This is the lid of a control box on a cart's handlebar, which slopes up 20 degrees towards the front. The base's rim is 195 x 92 mm with 36 mm corners. On it stands a tongue 1 mm high, 1.7 to 3 mm in from the edge, topped by a 2 mm foam strip. Three 2.9 mm tapping screws come up from the base, 34 mm from the rear end and 29 either side of the middle, and 173 mm from the rear on the middle. A joystick, 30 mm round and 26 deep under a 45 mm flange, must stand upright, its flange seated 62 mm from the rear and 42 above the rim, on three tapping screws at 19 mm radius, one straight to the rear and the others 75 degrees either side of straight ahead. A flat 46 x 44 mm keypad sits centred 146 mm from the rear; its 15.8 x 4.5 mm plug has to pass through. Sun and showers, 2 a year.

Two covers a year with a domed shape mean printing, and ASA keeps its strength in sunlight. It is printed rim down, on supports that come out of the open side.

The shell rises 30 mm to a flat top, 142 x 68 mm, which gives the keypad an even face to stick to. A 20 x 8 mm slot under the keypad passes its plug. A turret 46 mm across is tilted 20 degrees against the box, so the joystick stands upright. Its seat is 30.6 mm wide, and the thick ring round it takes the three screws in holes that end above the ceiling, so they let no water in.

The rim has a rebate 2.4 mm deep. Less the 1 mm tongue, that leaves 1.4 mm for the 2 mm foam, which is squeezed by 0.6 mm behind a lip. Three 11 mm bosses inside take the screws from the base, so none shows on top.

The model, in FreeCAD:

```python
"""Pod cover."""

import math
import FreeCAD as App
import Part
from FreeCAD import Vector

UP = Vector(0, 0, 1)
DOWN = Vector(0, 0, -1)

POD_TILT = 20
POD_HIGH, POD_WALL = 30, 3
POD_ABOVE = [(0, 0, 195, 92, 36), (11, 4, 193, 90, 35), (22, 16, 188, 83, 31), (POD_HIGH, 36, 178, 68, 24)]
POD_SCREWS = [(34, -29), (34, 29), (173, 0)]
TONGUE_H, POD_SEAL_T, POD_SEAL_SQUEEZE = 1, 2, 0.6
STICK_SEAT = App.Placement(Vector(62, 0, 42), App.Rotation(Vector(0, 1, 0), POD_TILT))
TURRET_D = 46
STICK_D = 30
STICK_SCREWS = [Vector(19 * math.cos(a), 19 * math.sin(a), 0) for a in map(math.radians, (75, 180, 285))]
KEYPAD_X = 146
KEYPAD_LEAD_Y, KEYPAD_SLOT = -10, (20, 8)  # under the keypad; its plug, JST PHR-7, 15.8 x 4.5, goes through


def rounded_outline(rear, front, width, radius, z=0):
    y = width / 2
    left, right, side = rear + radius, front - radius, y - radius
    return Part.Wire([
        Part.makeLine(Vector(left, -y, z), Vector(right, -y, z)),
        Part.makeCircle(radius, Vector(right, -side, z), UP, 270, 360),
        Part.makeLine(Vector(front, -side, z), Vector(front, side, z)),
        Part.makeCircle(radius, Vector(right, side, z), UP, 0, 90),
        Part.makeLine(Vector(right, y, z), Vector(left, y, z)),
        Part.makeCircle(radius, Vector(left, side, z), UP, 90, 180),
        Part.makeLine(Vector(rear, side, z), Vector(rear, -side, z)),
        Part.makeCircle(radius, Vector(left, -side, z), UP, 180, 270),
    ])


def pod_loft(rows, wall=0):
    """The pod's solid through its outline at each height; with a wall, the room inside."""
    sections = []
    for z, rear, front, width, r in rows:
        inset = wall * (0.5 if z == POD_HIGH else 1.2 if z else 1)
        height = z - wall if z == POD_HIGH else z
        sections.append(rounded_outline(rear + inset, front - inset, width - 2 * inset, r - inset, height))
    return Part.makeLoft(sections, True, False, False, 8)


def pod_rim(outer, inner, height):
    _, rear, front, width, r = POD_ABOVE[0]
    outside, inside = [
        Part.Face(rounded_outline(rear + inset, front - inset, width - 2 * inset, r - inset)).extrude(UP * height)
        for inset in (outer, inner)
    ]
    return outside.cut(inside)


def pod_half(rows, bulge):
    """One half's skin, hollow but for the three screw bosses."""
    bosses = [Part.makeCylinder(5.5, 100, Vector(x, y, -50)) for x, y in POD_SCREWS]
    room = pod_loft(rows, POD_WALL).cut(bosses)
    return pod_loft(rows).fuse(bulge).cut(room)


# holds the joystick upright
turret = Part.makeCylinder(TURRET_D / 2, 32, Vector(0, 0, -32))
turret = turret.makeFillet(1, [e for e in turret.Edges if e.CenterOfMass.z > -1])
turret = turret.transformed(STICK_SEAT.toMatrix())

cover = pod_half(POD_ABOVE, turret)
stick_down = STICK_SEAT.Rotation.multVec(DOWN)
cover = cover.cut(Part.makeCylinder(STICK_D / 2 + 0.3, 32, STICK_SEAT.Base, stick_down))

# rebate for the tongue and its seal
cover = cover.cut(pod_rim(1.4, POD_WALL + 1.5, TONGUE_H + POD_SEAL_T - POD_SEAL_SQUEEZE))

slot_r = KEYPAD_SLOT[1] / 2
slot_left = KEYPAD_X - KEYPAD_SLOT[0] / 2 + slot_r
slot_right = KEYPAD_X + KEYPAD_SLOT[0] / 2 - slot_r
slot = Part.Wire([
    Part.makeLine(Vector(slot_left, KEYPAD_LEAD_Y - slot_r, POD_HIGH), Vector(slot_right, KEYPAD_LEAD_Y - slot_r, POD_HIGH)),
    Part.makeCircle(slot_r, Vector(slot_right, KEYPAD_LEAD_Y, POD_HIGH), UP, -90, 90),
    Part.makeLine(Vector(slot_right, KEYPAD_LEAD_Y + slot_r, POD_HIGH), Vector(slot_left, KEYPAD_LEAD_Y + slot_r, POD_HIGH)),
    Part.makeCircle(slot_r, Vector(slot_left, KEYPAD_LEAD_Y, POD_HIGH), UP, 90, 270),
])
cover = cover.cut(Part.Face(slot).extrude(DOWN * POD_WALL))

holes = [Part.makeCylinder(2.3 / 2, 12, Vector(x, y, 0), UP) for x, y in POD_SCREWS]
holes += [Part.makeCylinder(2.3 / 2, 11, STICK_SEAT.multVec(p), stick_down) for p in STICK_SCREWS]
cover = cover.cut(holes)

result = cover
Part.show(result)
```
